We need 600,000 a year of the nut that closes an open wire channel once the wire has been laid in. It slides in along the wire by hand, and an M8 x 1 screw through it pushes the wire down with 5.5 kN.

All sizes are from the screw's axis and the underside of the channel's holding lip. The channel is 11.2 wide, 23 long, and its floor is 16.5 down. On one side, under the lip, is a groove 2.9 high that ends 7.8 from the axis. On the other side the wall's outer face is at 8.6, and a bead stands out from it to 11.35, between 2.9 and 5.0 down. The nut has to pass over an insulated wire that stands 12.1 above the floor. On some terminals the channel is 45 long, and a second nut sits 25 away along it. Outdoor box, so rust counts.

The screw's reaction lifts the nut, so it must hold both walls and not spread them. A flat edge runs in the groove, and the other side curls round the bead with a 2.5 gap. The hook's return ends 8.9 out, 0.3 clear of the wall. Lip and bead then share the lift, and the hook ties the wall inward.

Sheet 2.5 thick alone gives 2.5 turns of M8 x 1. A drawn collar adds 1.5, for four turns, and still leaves 12.5 above the floor for the insulated wire. The collar is 10.5 across, inside the 11.2 channel. Along the wire the nut is 19 long, so two at 25 pitch stay 6 apart.

It comes from a progressive die in DC01, which draws and curls well. Case-hardening to 0.5 deep then gives it the strength for 5.5 kN, and zinc keeps rust off. Electroplating drives hydrogen into so hard a skin, which could then crack under the screw's steady load and let the wire go loose. So the plated nuts are baked at 200 °C for at least 8 hours, starting within 4 hours of plating.

CAD program (build123d, mm):

```python
"""Sliding nut."""

from build123d import *

T = 1.5
GROOVE_X = 7.8
PLAY = 0.3
NUT_T, NUT_W, HOOK_X, HOOK_R, HOOK_L = 2.5, 19, 10.4, 1.25, 1.5
NUT_RUN = [(GROOVE_X - PLAY + HOOK_X, -180, HOOK_R), (HOOK_L, 0, 0)]
WIRE_D = 8
WIRE_COLLAR = 1.5
UP = (Align.CENTER, Align.CENTER, Align.MIN)
CUT = Mode.SUBTRACT


def strip(run, t, start=0):
    """Section of a bent strip whose underside leaves (start, 0) along x; run: (straight, angle, inside radius)."""
    with BuildSketch() as section:
        with BuildLine():
            ends = []
            for side in (0, t):
                at, way = Vector(start, side), Vector(1, 0)
                for straight, angle, r in run:
                    if straight:
                        at = Line(at, at + way * straight) @ 1
                    if angle:
                        arc = JernArc(at, way, r + (t - side if angle > 0 else side), angle)
                        at, way = arc @ 1, arc % 1
                ends.append(at)
            Line(*ends)
            Line((start, 0), (start, t))
        make_face()
    return section.sketch


def collar(face, d, h, t=T):
    """Extruded hole in the sheet under face."""
    with Locations(face):
        Cylinder((d + t) / 2, h, align=UP)
        Cylinder(d / 2, 2 * (h + t), mode=CUT)


with BuildPart() as nut:
    with BuildSketch(Plane.XZ):
        add(Pos(0, -NUT_T) * strip(NUT_RUN, NUT_T, PLAY - GROOVE_X))
    extrude(amount=NUT_W / 2, both=True)
    collar(Pos(0, 0, -NUT_T) * Rot(180, 0, 0), WIRE_D, WIRE_COLLAR, NUT_T)

result = nut.part
```
